Between a walking robot's ankle servo and its sole sits this part, 600 a year. From the ankle's axis, which runs fore and aft, with x outward and z up, the servo's cradle offers a flat face at x = −12.5 mm with four 2 mm pins at y, z = ±4 and fills the space outward of it between z = −7.5 and 7.5, while the sole offers a 17 mm square pad at z = −11.5 with four pins at x, y = ±4. When the ankle stalls on one foot, the part carries 0.177 N m about that axis together with the robot's weight of 4.4 N acting through it, in dry rooms.

Two flat faces at right angles suggest an L from a 15 mm strip: a wall against the cradle and a floor on the pad. The turret punch makes the blank and its ribs, and a press brake makes the two bends.

The worst bending is in the wall, whose middle is 13 mm from the axis: 177 + 4.4 × 13 = 234 N mm. Across two 2.2 mm holes the section modulus is 10.6 × 1² / 6 = 1.77 mm³, which gives 132 MPa. Aluminium 5052-H32 yields at about 160 MPa, so 1 mm sheet holds, while 0.8 mm would see 207 MPa.

The floor's upper face is at z = −10.5, 3 mm below the cradle, which leaves room for the pins' ends. Above the cradle the wall ends in a 45° lip with two pressed ribs.

The part in CadQuery (millimetres):

```python
"""Foot bracket. Its origin lies on the ankle's axis, +x is outward."""

import math
import cadquery as cq

SHEET, BEND_R = 1, 1
WIDTH, END_R = 15, 3  # every strip, and its corners
GRID = 8
HOLE = 2.2
MARK_HOLE = 1.5
SHOULDER = 5.5  # the 45 degree lip's run, in x and in z
RIB_L, RIB_W, RIB_R, RIB_H, RIB_PITCH = 2.8, 1, 0.4, 0.5, 5  # top of a pressed rib
CRADLE_TOP = 12.5
ANKLE_Z = 14
PAD_H = 1.5
FOOT_LIP_Z = 8.5


def emboss(body, plane, length, width, radius, height):
    """A form with 45 degree walls, pressed up through the sheet that lies on the plane."""
    base = (
        cq.Sketch()
        .rect(length + 2 * height, width + 2 * height)
        .vertices()
        .fillet(radius + height)
    )
    form = cq.Workplane(plane).placeSketch(base).extrude(height, taper=45)
    return body.union(form.translate(plane.zDir * SHEET)).cut(form)


wall, floor = -CRADLE_TOP - SHEET, PAD_H + SHEET - ANKLE_Z
corners = [(wall + SHOULDER, FOOT_LIP_Z + SHOULDER), (wall, FOOT_LIP_Z), (wall, floor), (WIDTH / 2, floor)]
slant = SHEET * math.sqrt(0.5)
inside = [
    (WIDTH / 2, floor + SHEET),
    (wall + SHEET, floor + SHEET),
    (wall + SHEET, FOOT_LIP_Z - SHEET * math.tan(math.radians(22.5))),
    (wall + SHOULDER + slant, FOOT_LIP_Z + SHOULDER - slant),
]

# The bent strip
bracket = (
    cq.Workplane("XZ")
    .polyline(corners + inside)
    .close()
    .extrude(WIDTH / 2, both=True)
    .edges("|Y")
    .filter(lambda e: abs(e.Center().x - (wall + SHEET)) < 1e-4)
    .fillet(BEND_R)
    .edges("|Y")
    .filter(lambda e: abs(e.Center().x - wall) < 1e-4)
    .fillet(BEND_R + SHEET)
    .edges("|Z and >X")
    .fillet(END_R)
)

# The kit's standard face: four rivet holes on the grid, and one in the middle
wall_plane = cq.Workplane("YZ", origin=(wall, 0, 0))
bracket = bracket.cut(wall_plane.rarray(GRID, GRID, 2, 2).circle(HOLE / 2).extrude(2 * SHEET))
bracket = bracket.cut(wall_plane.circle(MARK_HOLE / 2).extrude(2 * SHEET))

floor_plane = cq.Workplane("XY", origin=(0, 0, floor))
bracket = bracket.cut(floor_plane.rarray(GRID, GRID, 2, 2).circle(HOLE / 2).extrude(2 * SHEET))

# Two stiffening ribs in the slant
for side in (-1, 1):
    middle = (wall + SHOULDER / 2, side * RIB_PITCH / 2, FOOT_LIP_Z + SHOULDER / 2)
    plane = cq.Plane(origin=middle, xDir=(-1, 0, -1), normal=(1, 0, -1))
    bracket = emboss(bracket, plane, RIB_L, RIB_W, RIB_R, RIB_H)

result = bracket
```
